This is the right-hand long member of the frame under a sprayer's tray. The frame is 880 mm long and fills the 72 mm between deck and tray. Measured from its front end, six cross members have their webs' outer faces at 0, 263, 418, 573, 784 and 880 mm; they meet this member from inside, and their flanges stop 20.5 mm short of its outer face. The tray rests on top and may put 500 N on one bay. A sensor pod is screwed to the outside with two M5 screws, 42 mm from the front, 19 and 47 mm above the deck, and the sensor's lead comes in 18 mm from the front and 27 mm up, with a plug that needs a 14 mm way. It gets splashed with spray liquid. One goes into each of 60 robots a year.

I fold it as a channel, open to the inside, from 1.5 mm DC01: 880 mm long, 72 high, with 20 mm flanges. The cross members' webs slip between the flanges and are welded to it, and the smooth web faces out.

Strength is no issue. With 500 N in the middle of the longest bay, 263 mm, the moment is 33 N m; the channel's section modulus is about 3,110 mm³, so the stress is 11 MPa. The thickness is set by welding and handling.

Sheet this thin can't hold an M5 thread, so the pod's two holes are 6.4 mm, for press-in nuts. The third hole, 14 mm, lets the sensor's plug through. The flanges are left whole along their full length, so the tray can be stitched on anywhere. Bare DC01 would rust under the spray liquid, so the frame is painted after welding.

The model, in build123d:

```python
"""Base side right. The front end lies at y = -440, the deck at z = 298 and the web's outer face at x = -230; x = 0 is the robot's middle."""

import math
from build123d import *

THIN = 1.5
CLINCH_HOLE = {4: 5.4, 5: 6.4, 6: 8.7}
DECK_Z = 298
BASE_X, BASE_Y, BASE_H = 230, 440, 72
BASE_SIDE_FLANGE = 20
SONAR_Z = 325
POD_SCREWS = ((-398, 317), (-398, 345))
HARNESS_Y = -300
HARNESS_LOW = 338
WAY_D = 25
X, Y, Z = Vector(1, 0, 0), Vector(0, 1, 0), Vector(0, 0, 1)
CUT = Mode.SUBTRACT


def holes(d, spots, way=Z, reach=5):
    """Holes along way, reaching as far to either side of each spot."""
    with Locations(*[Plane(spot, z_dir=way) for spot in spots]):
        Cylinder(d / 2, 2 * reach, mode=CUT)


def mirrored(half):
    return [*half, *[(-x, y) for x, y in reversed(half)]]


def setback(t, angle=90, r=None):
    """From the outside corner of a bend to where its flat begins."""
    return ((r or t) + t) * math.tan(math.radians(abs(angle)) / 2)


def flat(plane, corners, t):
    extrude(plane * Face(Wire.make_polygon(corners)), t, dir=plane.z_dir)


def flange(plane, a, b, angle, t, length, tip=None, r=None):
    """Bends a flange off the edge a-b of the flat on plane; it goes off to the left of that edge, and up if the angle is positive.
    Its flat is length long and tip wide at the end. Gives the flat's plane, with the origin in the middle of its root."""
    a, b, up, r = plane.from_local_coords(a), plane.from_local_coords(b), plane.z_dir, r or t
    along, root = (b - a).normalized(), (b - a).length
    hinge = Axis(a + up * (t + r if angle > 0 else -r), along if angle > 0 else -along)
    revolve(Face(Wire.make_polygon([a, b, b + up * t, a + up * t])), hinge, abs(angle))
    turn = lambda v: v.rotate(Axis((0, 0, 0), hinge.direction), abs(angle))
    leaf = Plane(hinge.position + turn((a + b) / 2 - hinge.position), along, turn(up))
    flat(leaf, mirrored([(root / 2, 0), ((tip or root) / 2, length)]), t)
    return leaf


def sides_of(w, h):
    """A centred rectangle's edges at +y, +x, -y and -x, each with the outside on its left."""
    corners = [(-w / 2, h / 2), (w / 2, h / 2), (w / 2, -h / 2), (-w / 2, -h / 2)]
    return list(zip(corners, corners[1:] + corners[:1]))


def web(plane, w, h, t):
    flat(plane, [a for a, _ in sides_of(w, h)], t)
    return sides_of(w, h)


BASE_MID = DECK_Z + BASE_H / 2
SONAR_WAY = (-BASE_Y + 18, SONAR_Z)
s = -1

back = setback(THIN)
with BuildPart() as member:
    face = Plane((s * BASE_X, 0, BASE_MID), Y, X * -s)
    for edge in web(face, 2 * BASE_Y, BASE_H - 2 * back, THIN)[::2]:
        flange(face, *edge, 90, THIN, BASE_SIDE_FLANGE - back)
    holes(CLINCH_HOLE[5], [(s * BASE_X, *p) for p in POD_SCREWS], X)
    holes(14, [(s * BASE_X, *SONAR_WAY)], X)  # the sensor's plug passes
    if s > 0:
        holes(WAY_D, [(BASE_X, HARNESS_Y, HARNESS_LOW)], X)

result = member.part
```
